Six identical compound gears slow a pool cleaner's turbine by about 860:1 to turn its steering cam. They sit alternately on two parallel steel pins.

- Pins 6 mm in diameter, 24.8 mm apart; gears turn freely on them.
- Each stage lies 7 mm further along than the last, so gears on the same pin repeat every 14 mm.
- The first is driven by a 12-tooth pinion, module 1, 20°, shifted by +0.3.
- The last must lock into the cam's hub, which has a matching 12-tooth socket, 17.3 mm deep, that begins 6.2 mm from the start of the last stage.
- Cam torque 1 N m, 1.5 N m with grit; first gear at 130 rpm.
- Runs flooded with pool water, without grease.
- Yearly need: 120,000.

Six equal stages to 860:1 need about 3.08 each, which is 37 teeth on 12. With the pinion shifted by 0.3 this also gives the 24.8 mm centres.

The last stage sizes all six. At 1.5 N m a 37-tooth wheel sees 1.5/0.0185 = 81 N. On a 6 mm face, with a form factor near 0.3 for the small pinion, that is 45 MPa. It is high for acetal but rare and slow. The wheel can't be much wider, because the next stage starts 7 mm along.

The pinion is 7.7 mm long, so it covers the next wheel's full face, and on the last gear it reaches 7.5 mm into the cam's socket as a spline. Overall length is 13.7 mm, which leaves 0.3 mm between gears on one pin, so they space each other without washers.

Acetal is moulded in one piece, with a 2.4 mm web and rim. The 6.2 mm bore has a lead-in at both ends for the pin.

The model, in CadQuery:

```python
"""Reduction gear."""

import math
import cadquery as cq

PINION_TEETH = 12
REDUCTION_TEETH = 37
SHIFT = 0.3  # of the pinion's teeth, outward; the wheel's have none
ADDENDUM, DEDENDUM = 1.05, 1.25  # with all play taken up, every mesh keeps a contact ratio over 1.15
FLANK_PLAY = 0.05  # taken off each flank
STACK_WHEEL, STACK_LENGTH = 6, 13.7  # the last wheel carries the cam's torque
PIN_BORE = 6.2
PIN_LEAD_IN = 0.5


def polar(r, degrees):
    return r * math.cos(math.radians(degrees)), r * math.sin(math.radians(degrees))


def turned(*points):
    """A body of revolution about z, through (r, z) points."""
    return cq.Workplane("XZ").polyline(points).close().revolve(360, (0, 0, 0), (0, 1, 0))


def teeth(count, z=0, shift=0, thin=FLANK_PLAY, phase=0):
    """The outline at height z of a module 1 gear with a tooth at phase (in pitches)."""
    pitch_r, angle = count / 2, math.radians(20)
    base = pitch_r * math.cos(angle)
    tip, root = pitch_r + shift + ADDENDUM - thin, pitch_r + shift - DEDENDUM - thin

    def involute(r):
        pressure = math.acos(min(base / r, 1))
        return math.tan(pressure) - pressure

    def flank(r):
        return math.degrees((math.pi / 2 + 2 * shift * math.tan(angle)) / count + involute(pitch_r) - involute(r) - thin / base)

    middle = (2 * root + 3 * tip) / 5
    profile = cq.Workplane("XY", origin=(0, 0, z))
    for k in range(count):
        at = 360 * (k + phase) / count
        rise, fall = ([polar(r, at + side * flank(r)) for r in (root, middle, tip)] for side in (-1, 1))
        profile = profile.lineTo(*rise[0]) if k else profile.moveTo(*rise[0])
        profile = profile.threePointArc(rise[1], rise[2]).lineTo(*fall[2]).threePointArc(fall[1], fall[0])
    return profile.close()


def running_bore(z0, z1):
    """A gear's bore on its steel pin, with a lead-in at each end."""
    r, lead = PIN_BORE / 2, PIN_LEAD_IN
    return turned((0, z0), (r + lead, z0), (r, z0 + lead), (r, z1 - lead), (r + lead, z1), (0, z1))


def web_pocket(hub_r, rim_r, z, floor):
    """A ring that cores a gear from its face at z down to the web at floor."""
    return turned((hub_r, z), (rim_r, z), (rim_r - 0.2, floor), (hub_r + 0.2, floor))


web = 2.4
rim_r = REDUCTION_TEETH / 2 - 3.7

gear = (
    teeth(REDUCTION_TEETH, phase=0.5)
    .extrude(STACK_WHEEL)
    .cut(web_pocket(5.8, rim_r, 0, (STACK_WHEEL - web) / 2))
    .cut(web_pocket(7.6, rim_r, STACK_WHEEL, (STACK_WHEEL + web) / 2))
    .union(teeth(PINION_TEETH, z=STACK_WHEEL, shift=SHIFT).extrude(STACK_LENGTH - STACK_WHEEL))
    .cut(running_bore(0, STACK_LENGTH))
)

result = gear
```
